The touch screen of our delivery robot is taped under a window in the top cap. When a guest presses hard, the tape alone would let go, so two cross-pieces must back the display from below. Please design that cross-piece.

It screws up against two moulded bosses in the cap, 130 mm to either side of the centre, with 2.9 mm tapping screws. Their faces are the datum. The display's back is 235 wide and lies 3.5 to 4.6 above them, as it slopes by 4.4° fore and aft. Foam pads, 14 × 20 and 5 thick, fill that gap at 105 to either side. The display's plug hangs down 45 to one side of the cross-piece's line.

Take a press of 60 N right above one of them. Each robot has two, which makes 6,000 a year.

This stays a flat strip, because the foam takes up the display's slope. It is laser-cut from 1.9 mm DC01 and zinc plated, 16 wide and 274 long.

The width gives the 14 mm pads a margin of 1 on each side, and stays well clear of the plug. The length puts 7 mm of steel beyond each screw's axis. The holes are 3.4 for 2.9 mm screws, which allows for the scatter between two moulded bosses 260 apart.

The pads sit only 25 mm inboard of the screws, and that keeps the bending low. A press of 60 N midway between them puts 30 on each pad, so the strip sees 30 × 25 = 750 N mm. On a section of 16 × 1.9 that is about 78 MPa, little more than half the steel's lowest yield of 140. Right above one pad, though, all 60 N land on it, and the strip sees 60 × 25 × 235 / 260 = 1,356 N mm, or about 141 MPa. That is the lowest yield itself, so the strip as drawn has nothing in hand and could stay bent. Before it is made it must become 24 wide, which brings this down to about 94 MPa. The ends have 3 mm corners.

The part in build123d (millimetres):

```python
"""Screen strap. z = 0 is its underside; its top, at z = 1.9, lies against the bosses' faces."""

from build123d import *

SIDES = (-1, 1)
CLEAR = {3: 3.4, 4: 4.5, 5: 5.5, 6: 6.6}  # ISO 273 medium clearance holes
SHEET = 1.9
SCREEN_STRAP = (16, 274, 3)
SCREEN_BOSS_Y = 130


def pierced(outline, t, *holes):
    """A flat plate on z = 0 with holes, given as (diameter, places)."""
    with BuildPart() as plate:
        extrude(outline, amount=t, dir=(0, 0, 1))
        for d, spots in holes:
            with Locations(*spots):
                Hole(d / 2)
    return plate.part


with BuildSketch() as outline:
    RectangleRounded(*SCREEN_STRAP)

result = pierced(outline.sketch, SHEET, (CLEAR[3], [(0, s * SCREEN_BOSS_Y) for s in SIDES]))
```
